A skate's axle runs through two upright sheet lugs, and the wheel nuts at its ends squeeze the whole stack together. Something must keep the lugs apart.

Measured from the truck's centre plane, the lugs' inner faces are at ±14.1 mm. Each lug is 2 mm thick and 15 mm wide, with a round end about the axle and an 8.2 mm hole. The axle is 7.95 mm across, with a straight knurl of 8.25 mm over its middle 32 mm, and should be gripped here too. Outside each lug a spacer of 10.5 mm outside diameter carries the clamping force on.

Allow for 3 kN of clamping. The piece goes in between the lugs before the axle is pressed through. It may get damp. There are two in a skate, so 400,000 a year.

The nuts' force should pass straight through the lugs, so this is a plain tube with the spacers' own outside diameter, 10.5 mm. Steel then backs each lug exactly where the spacer presses on it, and the tube stays well inside the 15 mm lug.

The length is 28 mm. That leaves 0.2 mm in the 28.2 mm gap, enough to slip the tube in between bent lugs; the nuts close the rest.

The bore is 8.2 mm. The plain axle passes freely, while the knurl bites by 0.05 mm on the diameter. The ring's area is π/4 x (10.5² - 8.2²) = 34 mm², so 3 kN puts about 89 MPa on it.

Cold-heading steel C10C is formed and pierced with little waste, which suits 400,000 a year, and then zinc plated.

The part in FreeCAD (millimetres):

```python
"""Axle sleeve, drawn along z from one end at z = 0; the truck's centre plane lies at z = 14."""

import FreeCAD as App
import Part
from FreeCAD import Vector

CARRIER_T = 2
CARRIER_R = 1.6
SLEEVE_PLAY = 0.2
CHEEK_HALF = 12.5
SPACER_D = 10.5
SPACER_BORE = 8.2
LUG_Y = CHEEK_HALF + CARRIER_R + CARRIER_T
SLEEVE_L = 2 * (LUG_Y - CARRIER_T) - SLEEVE_PLAY
outside = SPACER_D
bore = SPACER_BORE
length = SLEEVE_L

result = Part.makeCylinder(outside / 2, length).cut(Part.makeCylinder(bore / 2, length))
Part.show(result)
```
